This shield closes a servo motor's rear end and carries bearing and resolver. Datum: joint face and axis; x right seen from the front, y up; mm.

- Housing: 78 register, M5 threads on a 92 circle at 45°, 3 mm pin at (−21, −39.5) standing out 2.5.
- Bearing 35 × 11, from 1.5 to 12.5 ahead, 93 N radial. Its outer ring slides on a 110 N spring, 4.1 long, but mustn't turn. A winding plug leaves 46 round it.
- Resolver: 52 across, from 7.5 to 27.5 behind, turned to adjust. Three M3 clamps, 60 circle, at 30°, 150°, 270°.
- Guard: two M3 screws, 64 circle, at 0° and 180°.
- Connector on top, x 12.5, 13 behind: 25.7 square, M3 holes 19.8 apart, 16 wire way.
- Cover 53 behind: M3 at (41, 18) and its quarter turns.
- M4 earth point; its 8 mm lug and a 6 × 5 plug pass through.
- Seals: an O-ring in the housing, round the register, on the joint face; gaskets under connector and cover; sealing washers under the M5 heads; thread lock on the connector's screws, whose holes lead inside.

Limit 110 square, IP65, 3,000 yearly.

A deep box with bosses at several heights suits die casting, and 3,000 a year carries the die. I use A380 with walls of 5.5 mm, a web of 4.5 mm and draft inside and out.

The block is 96 mm across. That leaves about 12 mm between the resolver's ring and the side walls for leads and plugs.

The spigot, the 35 H6 bearing seat and the resolver seat are turned, as they set how true the shaft and resolver run. A groove 1.25 mm deep in the bearing seat takes an O-ring of 1.5 mm cord, squeezed 17%: the ring can slide but resists turning. The bearing boss is 43 mm across at its end, clear of the winding's plug.

One turned face, 27 mm behind the joint, serves clamps, guard and earth lug. It lies 0.5 mm short of the resolver's rim, so the clamps press on the resolver. The lug and plug pass through a window of 13 × 5.5 mm.

CAD program (build123d, mm):

```python
"""Rear shield. z = 0 is the joint face, and +z points forward.

Housing, bearing, resolver and receptacle are placed by stations, which count from the motor's front flange face, 147.5 ahead of the joint face.
"""

from functools import cache
from math import cos, radians, sin, tan
from build123d import *

STOCK = 0.5  # on the cut faces of the die castings
LEAD_IN = 0.5
DIAGONALS = (45, 135, 225, 315)
TAP_DRILL = {3: 2.5, 4: 3.3, 5: 4.2}
CLEARANCE = {3: 3.4, 4: 4.5, 5: 5.5}
DRILL_POINT = 140
BODY = 88
SHIELD_CIRCLE = 92
SPIGOT_L, SPIGOT_PLAY = 6, 0.02
HOUSING_FRONT, HOUSING_L = -52.5, 95
HOUSING_REAR = HOUSING_FRONT - HOUSING_L
REAR_BORE = 78
DOWEL_AT = (-21, -39.5)
DOWEL_L = 10
DOWEL_IN = 7.5
DOWEL_HOLE = 3.3
REAR_L, REAR_DRAFT = 53, 0.7
REAR_OUTLINE = [(48, 26), (45, 39)]  # an eighth of it
REAR_WALL, REAR_WEB, ROOM_DRAFT = 5.5, 4.5, 1.4
REAR_SPIGOT_BORE, REAR_BOSS_D, REAR_BOSS_H, WEB_BORE, SPRING_FLOOR = 72, 43, 13.5, 26, 3.4
COVER_SCREW_AT, COVER_BOSS_D, COVER_THREAD, COVER_DRILL = (41, 18), 8.2, 8, 10
POST_CIRCLE, EARTH_ANGLE, EARTH_BOSS_D, EARTH_THREAD, EARTH_DRILL = 64, 240, 9, 9, 11.5
WINDOW_Y, WINDOW_L, WINDOW_W = 32.6, 13, 5.5  # passes the earth lug and the thermostat's plug
BASE_HOLES = 19.8
WIRE_WAY = 16
FEEDBACK_AT, FEEDBACK_PAD, PAD_CORNER = (12.5, 47, -160.5), (30, 37), 5.5
REAR_BEARING, REAR_BEARING_AT = (15, 35, 11), -135
REAR_BEARING_END = REAR_BEARING_AT - REAR_BEARING[2]
SEAT_PLAY = 0.02
SPRING_ROOM = 4.1
CREEP_GROOVE_W, CREEP_GROOVE_DEPTH = 2, 1.25  # its O-ring, squeezed 17%, keeps the sliding outer ring from turning
RESOLVER_D = 52
RESOLVER_RIM = 20
RESOLVER_FRONT = -155
RESOLVER_CLAMPED = RESOLVER_FRONT - RESOLVER_RIM
CLEAT_CIRCLE = 60
CLEAT_ANGLES = (30, 150, 270)
CLEAT_HEEL = 0.5
CLEAT_THREAD = 6.5
CLEAT_DRILL = 8


def polar(r, angle):
    return r * cos(radians(angle)), r * sin(radians(angle))


def slope(length, angle):
    return length * tan(radians(angle))


def quarters(x, y):
    """A point and its three turns about the axis."""
    return [(x, y), (-y, x), (-x, -y), (y, -x)]


def eighths(points):
    """An outline with the symmetry of a square, from the points of its first eighth."""
    quarter = [*points, *[(y, x) for x, y in reversed(points)]]
    return [quarters(x, y)[k] for k in range(4) for x, y in quarter]


def outline(points, z=0, corner=0, inset=0):
    """A polygon across the axis."""
    with BuildSketch(Plane.XY.offset(z)) as sketch:
        Polygon(*points, align=None)
        if inset:
            offset(amount=-inset, kind=Kind.INTERSECTION)
        if corner:
            fillet(sketch.vertices(), corner)
    return sketch.sketch


def discs(d, z, places=((0, 0),)):
    """Circles across the axis."""
    with BuildSketch(Plane.XY.offset(z)) as sketch:
        with Locations(*places):
            Circle(d / 2)
    return sketch.sketch


def half_section(*points):
    """The (radius, z) outline of a round body."""
    with BuildSketch(Plane.XZ) as sketch:
        Polygon(*points, align=None)
    return sketch.sketch


def ring_section(bore, outside, z0, z1, edge=0.3):
    """The section of a ring with broken edges."""
    with BuildSketch(Plane.XZ) as sketch:
        with Locations(((bore + outside) / 4, (z0 + z1) / 2)):
            Rectangle((outside - bore) / 2, abs(z1 - z0))
        if edge:
            chamfer(sketch.vertices(), edge)
    return sketch.sketch


def blind_hole(d, depth, thread=0, thread_depth=0, mouth=0):
    """A drilled hole that goes down from z = 0, with its thread and its countersunk mouth."""
    top = (thread or d) / 2
    points = [(0, 0), *([(top + mouth, 0), (top, -mouth)] if mouth else [(top, 0)])]
    if thread:
        points += [(top, -thread_depth), (d / 2, -thread_depth)]
    with BuildPart() as hole:
        revolve(half_section(*points, (d / 2, -depth), (0, -depth - slope(d / 2, 90 - DRILL_POINT / 2))), Axis.Z)
    return hole.part


def tapped_hole(size, thread_depth, drill_depth):
    return blind_hole(TAP_DRILL[size], drill_depth, size, thread_depth, mouth=0.2)


def facing_back(places, z):
    return [Location((x, y, z), (180, 0, 0)) for x, y in places]


def seat_plane(at, station=0):
    """The seat of a receptacle, in a piece whose origin lies at that station."""
    return Plane((at[0], at[1], at[2] - station), x_dir=(0, 0, 1), z_dir=(0, 1, 0))


SHIELD_SCREWS = [polar(SHIELD_CIRCLE / 2, a) for a in DIAGONALS]
COVER_SCREWS = quarters(*COVER_SCREW_AT)
CLEATS = [polar(CLEAT_CIRCLE / 2, a) for a in CLEAT_ANGLES]
EARTH_AT = polar(POST_CIRCLE / 2, EARTH_ANGLE)
GUARD_SCREWS = [(POST_CIRCLE / 2, 0), (-POST_CIRCLE / 2, 0)]
BASE_SCREWS = quarters(BASE_HOLES / 2, BASE_HOLES / 2)
SPRING_SEAT = REAR_BEARING_END - SPRING_ROOM - HOUSING_REAR
CREEP_GROOVE_AT = REAR_BEARING_AT - REAR_BEARING[2] / 2 - HOUSING_REAR
RESOLVER_SEAT, RESOLVER_RING = RESOLVER_FRONT - HOUSING_REAR, RESOLVER_CLAMPED + CLEAT_HEEL - HOUSING_REAR


@cache
def rear_shield_casting():
    """The die casting, with stock on the faces that are cut; z = 0 is the joint face."""
    rear, ring_end = -REAR_L - STOCK, RESOLVER_RING - STOCK
    seat, ring = REAR_BEARING[1] / 2, RESOLVER_D / 2
    with BuildPart() as shield:
        extrude(outline(eighths(REAR_OUTLINE), rear), REAR_L + 2 * STOCK, taper=REAR_DRAFT)
        # room for the resolver and the wiring
        extrude(outline(eighths(REAR_OUTLINE), rear, inset=REAR_WALL), -REAR_WEB - rear, taper=ROOM_DRAFT, mode=Mode.SUBTRACT)
        fillet(shield.faces().filter_by(Plane.XY).sort_by(Axis.Z)[1].edges(), 1.2)
        extrude(discs(COVER_BOSS_D, rear, COVER_SCREWS), -rear - 2, taper=-0.7)
        extrude(discs(RESOLVER_D + 6.5, ring_end), -ring_end - 2, taper=-1.2)
        extrude(discs(7, ring_end, [*CLEATS, *GUARD_SCREWS]), -ring_end - 2, taper=-1.2)
        extrude(discs(EARTH_BOSS_D, ring_end, [EARTH_AT]), -ring_end - 2, taper=-1.2)
        fillet(shield.faces().filter_by(Plane.XY).filter_by_position(Axis.Z, -REAR_WEB - 0.1, 0.1 - REAR_WEB)[0].inner_wires()[0].edges(), 0.8)
        # spigot and bearing boss
        revolve(half_section((REAR_SPIGOT_BORE / 2 - 0.3, 0), (REAR_BORE / 2 + STOCK, 0), (REAR_BORE / 2 + 0.3, SPIGOT_L), (REAR_SPIGOT_BORE / 2, SPIGOT_L)), Axis.Z)
        extrude(discs(REAR_BOSS_D, REAR_BOSS_H), -REAR_BOSS_H, taper=-2)
        fillet(shield.edges().filter_by(GeomType.CIRCLE).filter_by_position(Axis.Z, STOCK - 0.1, STOCK + 0.1), 0.6)
        # cored bore
        with BuildSketch(Plane.XZ) as core:
            Polygon((0, REAR_BOSS_H), (0, ring_end), (ring - 0.25, ring_end), (ring - 0.85, RESOLVER_SEAT - STOCK), (ring - 2, RESOLVER_SEAT - STOCK), (ring - 2.1, SPRING_SEAT - SPRING_FLOOR),
                    (WEB_BORE / 2 - 0.2, SPRING_SEAT - SPRING_FLOOR), (WEB_BORE / 2, SPRING_SEAT + STOCK), (seat - 0.8, SPRING_SEAT + STOCK), (seat - 0.3, REAR_BOSS_H), align=None)
            fillet([steps.sort_by(Axis.X)[-1] for steps in core.vertices().group_by(Axis.Y)[1:4]], 0.6)
        revolve(axis=Axis.Z, mode=Mode.SUBTRACT)
    return shield.part


spigot, seat, ring = (REAR_BORE - SPIGOT_PLAY) / 2, REAR_BEARING[1] / 2, (RESOLVER_D + 2 * SEAT_PLAY) / 2
with BuildPart() as shield:
    add(rear_shield_casting())
    # joint face, spigot and bearing seat
    revolve(half_section((spigot, 0), (BODY, 0), (BODY, SPIGOT_L), (spigot - LEAD_IN, SPIGOT_L), (spigot, SPIGOT_L - LEAD_IN)), Axis.Z, mode=Mode.SUBTRACT)
    revolve(half_section((0, REAR_BOSS_H), (0, SPRING_SEAT), (seat, SPRING_SEAT), (seat, REAR_BOSS_H - LEAD_IN), (seat + LEAD_IN, REAR_BOSS_H)), Axis.Z, mode=Mode.SUBTRACT)
    revolve(ring_section(2 * seat - 1, 2 * (seat + CREEP_GROOVE_DEPTH), CREEP_GROOVE_AT - CREEP_GROOVE_W / 2, CREEP_GROOVE_AT + CREEP_GROOVE_W / 2, edge=0), Axis.Z, mode=Mode.SUBTRACT)
    # cover face, resolver seat, and the face of its ring and bosses, which is also the earth lug's bare seat
    extrude(discs(2 * BODY, -REAR_L), -1, mode=Mode.SUBTRACT)
    revolve(half_section((0, RESOLVER_SEAT), (0, RESOLVER_RING - 1), (ring + 11, RESOLVER_RING - 1), (ring + 11, RESOLVER_RING), (ring + LEAD_IN, RESOLVER_RING),
                         (ring, RESOLVER_RING + LEAD_IN), (ring, RESOLVER_SEAT)), Axis.Z, mode=Mode.SUBTRACT)
    extrude(discs(CLEARANCE[5], 0, SHIELD_SCREWS), -REAR_WEB, mode=Mode.SUBTRACT)
    with Locations(DOWEL_AT):
        add(blind_hole(DOWEL_HOLE, DOWEL_L - DOWEL_IN + 0.3, mouth=0.3), mode=Mode.SUBTRACT)
    with BuildSketch(Plane.XY.offset(SPIGOT_L)):
        with Locations((0, WINDOW_Y)):
            SlotOverall(WINDOW_L, WINDOW_W)
    extrude(amount=-SPIGOT_L - REAR_WEB - 1, mode=Mode.SUBTRACT)
    with Locations(*facing_back([EARTH_AT], RESOLVER_RING)):
        add(tapped_hole(4, EARTH_THREAD, EARTH_DRILL), mode=Mode.SUBTRACT)
    with Locations(*facing_back(COVER_SCREWS, -REAR_L)):
        add(tapped_hole(3, COVER_THREAD, COVER_DRILL), mode=Mode.SUBTRACT)
    with Locations(*facing_back([*CLEATS, *GUARD_SCREWS], RESOLVER_RING)):
        add(tapped_hole(3, CLEAT_THREAD, CLEAT_DRILL), mode=Mode.SUBTRACT)
    # seat, wire way and screws of the feedback receptacle
    with BuildSketch(seat_plane(FEEDBACK_AT, HOUSING_REAR)):
        with Locations((FEEDBACK_PAD[0] / 4, 0)):
            RectangleRounded(1.5 * FEEDBACK_PAD[0], FEEDBACK_PAD[1], PAD_CORNER)
    extrude(amount=2, mode=Mode.SUBTRACT)
    with BuildSketch(seat_plane(FEEDBACK_AT, HOUSING_REAR)):
        Circle(WIRE_WAY / 2)
    extrude(amount=-REAR_WALL - 2.5, mode=Mode.SUBTRACT)
    with Locations(seat_plane(FEEDBACK_AT, HOUSING_REAR)), Locations(*BASE_SCREWS):
        add(tapped_hole(3, REAR_WALL + 2.5, REAR_WALL + 3.5), mode=Mode.SUBTRACT)

result = shield.part
```
